- Turning member of a push-push latch: one press leaves a valve stem in, the next lets it out.
- Datum: the stem's axis and the shoulder that carries the ring. Above the shoulder is a 3 mm peg; the key's tips sit 1.7 mm above the shoulder.
- Sleeve above and around (acetal): bore 9 mm, ramps inward to 6.3 mm, six open grooves 15° wide with a shallow rest between each pair.
- Fixed teeth below (ABS): twelve, 30° apart, inside diameter 6.3 mm.
- Both sets slope 0.05 mm per degree, and their timing needs 2.2 mm over the lugs' points.
- Each press turns the ring 30°, half on each set. No spring turns it.
- Load: 3 to 7 N from the stem's spring, up to 10 N more from water at 5 bar on the stem's 5 mm seal while the valve is open, and a thumb's 50 N at the end of a press.
- Greased; damp and warm.
- 100,000 a year, dropped in by hand or machine.

Only ramps turn this ring, so low friction and free play matter most. It is moulded in PA6, a different plastic from the acetal sleeve it runs on.

Six lugs match the six grooves. Each is 12° wide, which leaves 3° of play, and is pointed at both ends with the ramps' slope. The ring therefore works either way up and can't be fitted wrongly.

The body is 1.6 mm thick in a 1.7 mm space. That 0.1 mm of end play is little, but more would be lost from the stroke. The hub is 6.0 mm across, clear of the 6.3 mm teeth, with a 3.3 mm hole for the peg. The lugs reach 8.5 mm.

A 50 N press on six lugs is 8.3 N each; over a root of about 0.63 × 1.6 mm that is 8 MPa in shear.

The mould parts through the middle of the lugs. One lug is 0.45 mm shorter, so the gate's scar on its tip can't rub in the sleeve.

The model, in FreeCAD:

```python
"""Toothed ring, centred on the origin; the stem's shoulder is at z = -0.8."""

import FreeCAD as App
import Part
from FreeCAD import Vector

GATE_CLEAR = 0.7  # room for a gate's scar on a moving piece
PEG_D = 3
PLAY = 0.15  # a side, in running fits
SLEEVE_BORE = 9
TEETH_BORE = 6.3
RING_D = 8.5
RING_T = 1.6
LUGS = 6
LUG = 12
RISE = 0.05
LUG_TIP = RING_T / 2 + LUG / 2 * RISE

Z_AXIS = Vector(0, 0, 1)


def tooth(*edges):
    """A cam tooth round the Z axis, through (angle, bottom, top) rows."""
    inner, outer = TEETH_BORE / 2 - 0.5, SLEEVE_BORE / 2 + 0.5
    rows = []
    for a, low, high in edges:
        points = [Vector(inner, 0, low), Vector(outer, 0, low), Vector(outer, 0, high), Vector(inner, 0, high)]
        rows.append(Part.makePolygon(points + points[:1]).rotated(Vector(), Z_AXIS, a))
    return Part.makeLoft(rows, True, True)


band = (
    Part.makeCylinder(RING_D / 2, 10, Vector(0, 0, -5))
    .cut(Part.makeCylinder(TEETH_BORE / 2 - PLAY, 10, Vector(0, 0, -5)))
    .rotated(Vector(), Z_AXIS, 180)
)
lug = tooth(
    (-LUG / 2, -RING_T / 2, RING_T / 2), (0, -LUG_TIP, LUG_TIP), (LUG / 2, -RING_T / 2, RING_T / 2)
).common(band)

base = Vector(0, 0, -RING_T / 2)
ring = Part.makeCylinder(TEETH_BORE / 2 - PLAY, RING_T, base)
ring = ring.cut(Part.makeCylinder(PEG_D / 2 + PLAY, RING_T, base))
ring = ring.multiFuse([lug.rotated(Vector(), Z_AXIS, i * 360 / LUGS) for i in range(LUGS)])

# one lug is cut back for the gate's scar
ring = ring.cut(Part.makeBox(10, 10, 10, Vector(SLEEVE_BORE / 2 - GATE_CLEAR, -5, -5)))

result = ring
Part.show(result)
```
